- Clamps a centrifuge basket on its spindle without tools, and keeps slurry off the thread.
- Datum: the top of a flattened disc spring, 31.5 mm across, on which it bears.
- Spindle: M16 × 1.5 right-hand thread, ending 16.75 mm above the datum.
- Hub: a boss 44.7 mm across, from 1.25 to 16 mm below the datum. A 2.5 mm O-ring lies in its groove, 41 mm at the bottom and 3.3 mm wide, centred 6.75 mm below the datum.
- Clamp force 2.1 kN; about 6 N m by hand.
- Clear height above the datum: 100 mm.
- Spins at 3,000 rpm, in contact with the product; water, ethanol, steam at 121 °C.
- 60 pieces a year.

Liquid must reach the thread neither from above nor from the side, so the nut is a closed cap with a skirt. It is turned from 304 bar, with sealing bore, seat and thread cut in one chucking so that they run true; then the grip is milled.

The skirt is 12 mm deep and bored 45 mm. That leaves 2 mm for the 2.5 mm cord, a squeeze of 20%. A 20° lead-in opens the mouth to 46.8 mm, wider than the O-ring's 46, so the ring is not nicked.

The thread is 19.5 mm deep. The spindle enters 16.75 mm, so the nut tightens on the spring and never on the spindle's end.

For 6 N m a round knob would slip in a wet hand. A bar 76 mm long and 24 mm wide needs about 115 N at each side, pressed where its flats end, 26 mm from the axis. It stands 25 mm above the 52 mm collar, with its top edges and foot rounded 2 mm, and its ends are cut away beneath at 30°. The 2 mm rounding stops short of the edges that this cut leaves, and of the collar's upper rim; left sharp, they could cut a wet hand that grips hard, so they are rounded 0.5 mm. A 2 mm radius where the cut meets the collar joins them into one smooth edge, with no corner to miss.

CAD program (CadQuery, mm):

```python
"""Hand nut. It bears on the spring washer at z = 0; the grip lies along x."""

from math import radians, tan
import cadquery as cq

EDGE = 0.5
THREAD_D = 16
THREAD_PITCH = 1.5  # right hand: the basket runs anticlockwise from above, so that starting and drag tighten the nut
NUT_H = 30
COLLAR_R = 26
COLLAR_H = 5
RECESS_R = 22.5
RECESS_H = 12
RECESS_LEAD = 2.5
RECESS_SLOPE = 20
NUT_DEPTH = 19.5
CORE_D = THREAD_D - THREAD_PITCH
CORE_DEPTH = 23
DRILL_POINT = 118
GRIP_L = 76
GRIP_W = 24
GRIP_Z = 7  # from here its ends rise beyond the collar
GRIP_SLOPE = 30
GRIP_ROUND = 2
NECK_RUN = 1  # at this slope, a 2 mm radius where the cut beneath the grip meets the collar


def rise(run, angle):
    return run * tan(radians(angle))


blank_r = GRIP_L / 2 + 2 * GRIP_ROUND
grip_box = cq.selectors.BoxSelector(
    (-GRIP_L / 2 - 1, -GRIP_W / 2 - 1, COLLAR_H - 1),
    (GRIP_L / 2 + 1, GRIP_W / 2 + 1, NUT_H + 1),
    boundingbox=True,
)
grip = cq.Workplane("XY", origin=(0, 0, COLLAR_H)).slot2D(GRIP_L, GRIP_W).extrude(NUT_H - COLLAR_H)
blank = (
    cq.Workplane("XY", origin=(0, 0, -RECESS_H))
    .circle(blank_r)
    .extrude(RECESS_H + COLLAR_H)
    .union(grip)
    .edges(grip_box)
    .edges("not |Z")
    .fillet(GRIP_ROUND)
)

neck_rise = rise(NECK_RUN, GRIP_SLOPE)
neck_drop = (NECK_RUN ** 2 + neck_rise ** 2) ** 0.5
section = (
    cq.Workplane("XZ")
    .moveTo(COLLAR_R - EDGE, -RECESS_H)
    .lineTo(COLLAR_R, EDGE - RECESS_H)
    .lineTo(COLLAR_R, GRIP_Z - neck_drop)
    .tangentArcPoint((NECK_RUN, neck_drop + neck_rise))
    .polyline([
        (blank_r, GRIP_Z + rise(blank_r - COLLAR_R, GRIP_SLOPE)),
        (blank_r, NUT_H),
        (0, NUT_H),
        (0, CORE_DEPTH + rise(CORE_D / 2, 90 - DRILL_POINT / 2)),
        (CORE_D / 2, CORE_DEPTH),
        (CORE_D / 2, NUT_DEPTH),
        (THREAD_D / 2, NUT_DEPTH),
        (THREAD_D / 2, 0),
        (RECESS_R, 0),
        (RECESS_R, RECESS_LEAD - RECESS_H),
        (RECESS_R + rise(RECESS_LEAD, RECESS_SLOPE), -RECESS_H),
    ], includeCurrent=True)
    .close()
)
nut = blank.intersect(section.revolve(360, (0, 0, 0), (0, 1, 0)))

# The collar's upper rim runs smoothly into the edges under the grip's ends: the rounding follows it all round
rim = cq.selectors.NearestToPointSelector((0, COLLAR_R, COLLAR_H))
nut = nut.edges(rim).fillet(EDGE)

result = nut
```
